- Gives a robot arm's pedestal a firm, threaded seat on a frame of thin-walled tube.
- Datum: the arm's axis; x runs along the frame.
- Below: tube tops in one plane, with 4 mm walls that must not be drilled. Two rails cover y = 220 to 300 mm on either side. Two cross tubes cover x = -160 to -80 and 250 to 330.
- Above: the pedestal's 20 mm floor plate, x = -162.5 to 330 and y = ±275. It has clearance holes for twelve M12 x 35 screws: at x = -132, 0, 132 and 300 with y = ±245, and at x = -132 and 300 with y = ±70.
- Load: a tilting moment of 4,000 N m in any direction when the arm's brake closes.
- The whole cell has a mass limit, so spare metal counts.
- 40 a year.

The screws can't hold in 4 mm tube walls, so the seat has to bring its own thread depth. The 35 mm screws pass 20 mm of floor plate and leave 15 mm for the seat. A 20 mm plate takes that, 1.25 diameters, and keeps 5 mm between screw tip and tube.

Force is not the problem. The rows are 432 mm apart the short way, so 4,000 N m pulls 9.3 kN on four screws, or 2.3 kN each.

Metal is only useful over the tubes and round the screws. The plate is therefore a frame with 60 mm wide sides and a 372.5 x 430 mm window, which saves 25 kg. The window's corners have a 20 mm radius.

The outline has the floor plate's length and width. Laser cutting in S235 makes outline and window in one go, and the twelve holes are then drilled and tapped M12. The piece is welded to rails and cross tubes, so the moment goes into all four.

The model, in FreeCAD:

```python
"""Pedestal seat."""

import FreeCAD as App
import Part
from FreeCAD import Vector


def grid(xs, ys):
    return [(x, y) for x in xs for y in ys]


def both(value):
    return (-value, value)


FLOOR_X0 = -162.5
FLOOR_X1 = 330
FLOOR_HALF = 275
SEAT_T = 20
SEAT_W = 60
SEAT_M = 12
SEAT_HOLES = grid((-132, 0, 132, 300), both(245)) + grid((-132, 300), both(70))

seat_plate = Part.makeBox(
    FLOOR_X1 - FLOOR_X0, 2 * FLOOR_HALF, SEAT_T, Vector(FLOOR_X0, -FLOOR_HALF, 0)
)

opening = Part.makeBox(
    FLOOR_X1 - FLOOR_X0 - 2 * SEAT_W,
    2 * (FLOOR_HALF - SEAT_W),
    SEAT_T,
    Vector(FLOOR_X0 + SEAT_W, -FLOOR_HALF + SEAT_W, 0),
)
corners = [e for e in opening.Edges if e.BoundBox.ZLength > SEAT_T / 2]
opening = opening.makeFillet(20, corners)

holes = [Part.makeCylinder(SEAT_M / 2, SEAT_T, Vector(x, y, 0)) for x, y in SEAT_HOLES]

result = seat_plate.cut([opening] + holes)
Part.show(result)
```
